A crane's 4 mm wire rope comes almost level along the jib and must bend 29 degrees down toward the tip, and this sheave carries it round that bend. It turns at about 16 rpm on a pressed-in bronze bush, 8 mm in the bore, 12 mm outside and 16 mm long, in a slot 17 mm wide; from its axis, the tip sheave, with a radius of 34 mm, lies 60 mm ahead and 41 mm down, and the floor of the tube around it 44 mm down. The rope pulls with 490 N in normal work and 2.4 kN if the hook jams, out in the rain with little care, and we need 200 a year.

Wire rope wears quickly over a tight bend, so I want the sheave as large as the place sensibly allows. The tip sheave limits it: the axes are 72.7 mm apart. At 58 mm outside, 9.7 mm stays free between the rims. The rope's middle then runs on a 50 mm circle, 12.5 times its thickness.

In normal work the sheave takes 2 x 490 x sin 14.6° = 247 N, or 1.9 MPa on an 8 mm pin in the bush. Strength isn't the question but wear is, so I turn it from C45.

The groove has a radius of 2.5 mm, a little over the rope's own 2, and flanks at 30 degrees each, which let a slack rope find its way back. It is 6 mm deep. A width of 14 mm leaves 1.5 mm to each side of the slot. The bore is 11.97 mm, for a 0.03 mm press on the bush. Groove and bore are masked when the rest is powder coated.

The part in build123d (millimetres):

```python
"""Fairlead sheave."""

import math
from build123d import *

BASE = (Align.CENTER, Align.CENTER, Align.MIN)
LEAD_IN = 0.8
FAIRLEAD_D = 58
FAIRLEAD_W = 14
FAIRLEAD_ROPE_R = 25
FAIRLEAD_BUSH_D = 12
FAIRLEAD_BORE = FAIRLEAD_BUSH_D - 0.03
GROOVE_R = 2.5
GROOVE_FLARE = 30  # each flank of the sheave's groove
ROPE_D = 4


def rounded_outline(corners, plane=Plane.XY):
    """Polygon from (x, y, radius) corners."""
    with BuildSketch(plane) as outline:
        Polygon(*[c[:2] for c in corners], align=None)
        for x, y, r in corners:
            if r:
                fillet(outline.vertices().sort_by_distance((x, y, 0))[0], r)
    return outline.sketch


def ring(d, bore, length, edge=0):
    with BuildPart() as part:
        Cylinder(d / 2, length, align=BASE)
        Hole(bore / 2)
        if edge:
            chamfer(part.edges().filter_by(GeomType.CIRCLE), edge)
    return part.part


d = FAIRLEAD_D
bore = FAIRLEAD_BORE
width = FAIRLEAD_W
rope_r = FAIRLEAD_ROPE_R

centre, flare = rope_r - ROPE_D / 2 + GROOVE_R, math.radians(GROOVE_FLARE)
apex = centre - GROOVE_R / math.sin(flare)
mouth = (d / 2 - apex) * math.tan(flare)
with BuildPart() as sheave:
    add(ring(d, bore, width, LEAD_IN))
    revolve(rounded_outline([(apex, width / 2, GROOVE_R), (d / 2, width / 2 - mouth, 0), (d / 2, width / 2 + mouth, 0)], Plane.XZ), Axis.Z, mode=Mode.SUBTRACT)

result = sheave.part
```
